The gear housing of a micro servo also mounts it. Buyers should see the gears through it. Z is up from the servo's underside, X from the body's centre.

- Sits on the body at Z 15.9, outline 22.5 x 12.3; four 1 mm thread-forming screws, 19.8 x 9.6 apart, reach Z 20.8.
- Lips round both ends of the body, up to Z 16.8, locate it by the inside of its walls, with 0.01 play a side.
- Bracket face at Z 15.9, 2 mm screws 28 apart.
- Output journal 4.87 at X 5.3, 44 N sideways. Its gear, 9.4 across, tops out at Z 23.9 and needs 0.2 end play.
- A lug on that gear (radius 3.4 to 4.6, 1.6 wide, up to Z 25.3) must stop 100° either side of +X, at 0.177 N·m.
- Fixed pin 1.2 at X -0.5, top at Z 25.9, 32 N sideways; wheels on it, up to 9.64 across, reach Z 21, and a 3.2 pinion reaches Z 24.1.
- A 9.48 wheel turns at X 5.3, Z 17.9 to 19.
- A horn turns above Z 28.
- Greased, dry use; 500,000 a year.

Seeing the gears calls for a clear plastic, and a clear grade of ABS (MABS; ordinary ABS is opaque) moulds into this shape in one shot. Walls are 1.1 mm, the tower's 0.95.

The journal runs in a bore reamed to 4.9 and 2.7 long. With its chamfer, 44 / (4.9 × 2.5) gives 3.6 MPa, low enough for greased plastic without an insert. The bearing boss ends at Z 24.1, so its face also sets the gear's 0.2 end play.

The pin's seat works harder: 32 / (1.2 × 1.6) = 17 MPa. A T of ribs braces its boss, and the hole runs 0.25 past the pin so the pin never holds the case open.

Two 1.2 mm ribs stop the lug, held at both ends by boss and tower wall. At stall it bears on them with 44 / (1.2 × 1.1) = 33 MPa, close to what ABS takes, so this needs a test. A shallow hollow in the end wall gives the 9.48 wheel 0.23 of clearance instead of about 0.1.

The tabs are 2.4 thick, cored 1.2 deep from below to avoid sinks. Screw pilots are 0.85.

The part in CadQuery (millimetres):

```python
"""Top case. stock: what the mould leaves in the reamed bearing, on the diameter."""

import math
import cadquery as cq

CASE_L, CASE_W, CORNER_R, EDGE_R, INSIDE_R = 22.7, 12.5, 0.5, 0.15, 0.3
WALL, ROOF, RIB, DRAFT = 1.1, 1.1, 1.1, 0.5
SEAM_Z, DECK_Z, SHOULDER_Z, TOWER_Z = 5.0, 15.9, 22.7, 26.8
TOWER_D, TOWER_WALL, LOBE_D, LOBE_BLEND = 11.7, 0.95, 6.0, 0.6
DIMPLE_X, DIMPLE_D, DIMPLE_DEEP = 0.8, 1.5, 0.3
FIELD_X, FIELD_L, FIELD_W, FIELD_DEEP = -7.1, 6.0, 9.6, 0.1
TAB_SPAN, TAB_T, TAB_RIM, TAB_POCKET = 32.4, 2.4, 1.0, 1.2
TAB_PITCH, TAB_HOLE_D, TAB_SLOT = 28.0, 2.1, 1.1
LEAD_IN, BREAK = 0.2, 0.1  # chamfers
FIT = 0.1
SCREW_PITCH = (19.8, 9.6)
SCREW_D = 1.0
SCREW_LEAD = 0.35
SCREW_HOLE_D = SCREW_D + FIT
PILOT_D = 0.85
POST_D = 2.7
CENTRES = 5.8
OUTPUT_X = 5.3
PIN_X = OUTPUT_X - CENTRES
STOP_ANGLE = 100

PIN_D = 1.2
PIN_L = 11.8
PIN_Z = 14.1
PIN_BOSS_D = 2.8
PIN_END_ROOM = 0.25
END_PLAY = 0.05
OUTPUT_END_PLAY = 0.2
WHEEL_ROOM_D = 10.0
GEAR_3_Z, GEAR_3_LENGTH = 19.5, 4.6
OUTPUT_Z = 21.3
OUTPUT_GEAR_T = 2.6
BEARING_BOSS_D = 6.5
BEARING_D = 4.9
LUG = (1.2, 1.6, 1.4)
STOP_T = 1.2


def level(z):
    return cq.Workplane("XY", origin=(0, 0, z))


def polar(r, degrees):
    return r * math.cos(math.radians(degrees)), r * math.sin(math.radians(degrees))


def lean(z):
    """How far the draft has drawn the case's walls in at height z."""
    return abs(z - SEAM_Z) * math.tan(math.radians(DRAFT))


def case_outline(z, length=None):
    return (
        cq.Sketch()
        .rect(length or CASE_L - 2 * lean(z), CASE_W - 2 * lean(z))
        .vertices()
        .fillet(CORNER_R - lean(z))
    )


def room_outline(z):
    """The inside of the walls at height z, with a screw post in each corner."""
    return (
        cq.Sketch()
        .rect(CASE_L - 2 * (WALL + lean(z)), CASE_W - 2 * (WALL + lean(z)))
        .rarray(*SCREW_PITCH, 2, 2)
        .circle(POST_D / 2, mode="s")
    )


def case_room(mouth, end):
    """The room inside the walls between two heights, with a rounded end."""
    return (
        level(mouth)
        .placeSketch(room_outline(mouth))
        .extrude(end - mouth, taper=DRAFT)
        .edges("not <Z")
        .fillet(INSIDE_R)
    )


def tower_outline(z, inset=0):
    """The tower and its lobe, blended where they meet."""
    far, near = TOWER_D / 2 + LOBE_BLEND, LOBE_D / 2 + LOBE_BLEND
    at_pin = math.degrees(math.acos((near**2 + CENTRES**2 - far**2) / (2 * near * CENTRES)))
    at_output = math.degrees(math.acos((far**2 + CENTRES**2 - near**2) / (2 * far * CENTRES)))
    tower_r, lobe_r = TOWER_D / 2 - inset, LOBE_D / 2 - inset

    x, y = polar(near, at_pin)
    dx, dy = polar(LOBE_BLEND + inset, 270 + (at_pin - at_output) / 2)
    blend_x, blend_y = PIN_X + x + dx, y + dy
    x, lobe_y = polar(lobe_r, at_pin)
    lobe_x = PIN_X + x
    x, tower_y = polar(tower_r, 180 - at_output)
    tower_x = OUTPUT_X + x

    return (
        level(z)
        .moveTo(lobe_x, lobe_y)
        .threePointArc((PIN_X - lobe_r, 0), (lobe_x, -lobe_y))
        .threePointArc((blend_x, -blend_y), (tower_x, -tower_y))
        .threePointArc((OUTPUT_X + tower_r, 0), (tower_x, tower_y))
        .threePointArc((blend_x, blend_y), (lobe_x, lobe_y))
        .close()
    )


def tab_slots(height, rim=0):
    """The screw holes of both tabs, open to the tips, widened by a rim."""
    return (
        level(DECK_Z)
        .pushPoints([(-TAB_PITCH / 2, 0), (TAB_PITCH / 2, 0)])
        .circle(TAB_HOLE_D / 2 + rim)
        .extrude(height)
        .pushPoints([(-TAB_SPAN / 2, 0), (TAB_SPAN / 2, 0)])
        .rect(TAB_SPAN - TAB_PITCH, TAB_SLOT + 2 * rim)
        .extrude(height)
    )


stock = 0

shoulder_ceiling, tower_ceiling = SHOULDER_Z - FIELD_DEEP - ROOF, TOWER_Z - ROOF
bearing_z, pin_seat_z = OUTPUT_Z + OUTPUT_GEAR_T + OUTPUT_END_PLAY, GEAR_3_Z + GEAR_3_LENGTH + FIT

case = (
    level(DECK_Z)
    .placeSketch(case_outline(DECK_Z))
    .extrude(SHOULDER_Z - DECK_Z, taper=DRAFT)
    .faces(">Z")
    .edges()
    .fillet(EDGE_R)
)
field = level(SHOULDER_Z - FIELD_DEEP).center(FIELD_X, 0).rect(FIELD_L, FIELD_W).extrude(2 * FIELD_DEEP)
case = case.cut(field)

# Gear tower, with its lobe over the gear pin
tower = (
    tower_outline(shoulder_ceiling)
    .extrude(TOWER_Z - shoulder_ceiling, taper=DRAFT)
    .faces(">Z")
    .edges()
    .fillet(EDGE_R)
)
dimple = cq.Solid.makeCone(
    DIMPLE_D / 2 - LEAD_IN, DIMPLE_D / 2, DIMPLE_DEEP, cq.Vector(DIMPLE_X, 0, TOWER_Z - DIMPLE_DEEP)
)
case = case.union(tower).cut(cq.Workplane(obj=dimple))

# Mounting tabs for 2 mm screws, slotted to the tip and cored out from below
tabs = level(DECK_Z).placeSketch(case_outline(DECK_Z, TAB_SPAN)).extrude(TAB_T, taper=DRAFT)
pockets = (
    level(DECK_Z)
    .rect(TAB_SPAN - 2 * TAB_RIM, CASE_W - 2 * (TAB_RIM + lean(DECK_Z)))
    .extrude(TAB_POCKET)
    .cut(level(DECK_Z).rect(CASE_L + 2 * LEAD_IN, CASE_W).extrude(TAB_POCKET))
    .cut(tab_slots(TAB_POCKET, TAB_RIM))
)
case = case.union(tabs).cut(tab_slots(TAB_T)).cut(pockets)

# Gear room
tower_room = (
    tower_outline(shoulder_ceiling - INSIDE_R, TOWER_WALL)
    .extrude(tower_ceiling - shoulder_ceiling + INSIDE_R, taper=DRAFT)
    .faces(">Z")
    .edges()
    .fillet(INSIDE_R)
)
case = case.cut(case_room(DECK_Z, shoulder_ceiling)).cut(tower_room)

# A shallow hollow in the end wall clears the teeth of the 9.48 wheel
wheel_room = (
    level(DECK_Z)
    .center(OUTPUT_X, 0)
    .circle(WHEEL_ROOM_D / 2)
    .extrude(shoulder_ceiling - DECK_Z, taper=DRAFT)
)
case = case.cut(wheel_room)

# Two ribs that the output gear's lug meets beyond the ends of the travel, and a T of ribs that braces the gear pin's boss
reach = (TOWER_D - TOWER_WALL) / 2
rib_h = tower_ceiling - pin_seat_z
stops = (
    level(pin_seat_z)
    .center(reach / 2, (LUG[1] + STOP_T) / 2)
    .rect(reach, STOP_T)
    .extrude(rib_h)
    .rotate((0, 0, 0), (0, 0, 1), STOP_ANGLE)
    .translate((OUTPUT_X, 0, 0))
    .mirror("XZ", union=True)
    .intersect(level(pin_seat_z).center(OUTPUT_X, 0).circle(reach).extrude(rib_h))
)
brace = (
    level(pin_seat_z)
    .center(PIN_X, 0)
    .rect(RIB, LOBE_D - TOWER_WALL)
    .extrude(rib_h)
    .union(level(pin_seat_z).center(PIN_X + CENTRES / 2, 0).rect(CENTRES, RIB).extrude(rib_h))
)
case = case.union(stops.union(brace))

# Output bearing, whose end face holds the output gear down, and the gear pin's upper seat, a push fit
for x, boss_d, bore_d, lead, bottom, top in (
    (OUTPUT_X, BEARING_BOSS_D, BEARING_D - stock, LEAD_IN + stock / 2, bearing_z, TOWER_Z),
    (PIN_X, PIN_BOSS_D, PIN_D, BREAK, pin_seat_z, PIN_Z + PIN_L + PIN_END_ROOM),
):
    boss = level(bottom).center(x, 0).circle(boss_d / 2).extrude(tower_ceiling - bottom)
    bore = level(bottom).center(x, 0).circle(bore_d / 2).extrude(top - bottom)
    mouth = cq.Solid.makeCone(bore_d / 2 + lead, bore_d / 2, lead, cq.Vector(x, 0, bottom))
    case = case.union(boss).cut(bore).cut(cq.Workplane(obj=mouth))

# Pilots in which the screws form their threads
pilots = (
    level(DECK_Z)
    .rarray(*SCREW_PITCH, 2, 2)
    .circle(PILOT_D / 2)
    .extrude(shoulder_ceiling - DECK_Z)
)
case = case.cut(pilots)
for x in (-SCREW_PITCH[0] / 2, SCREW_PITCH[0] / 2):
    for y in (-SCREW_PITCH[1] / 2, SCREW_PITCH[1] / 2):
        screw_lead = cq.Solid.makeCone(
            SCREW_HOLE_D / 2 + END_PLAY, PILOT_D / 2, SCREW_LEAD, cq.Vector(x, y, DECK_Z)
        )
        case = case.cut(cq.Workplane(obj=screw_lead))

result = case
```
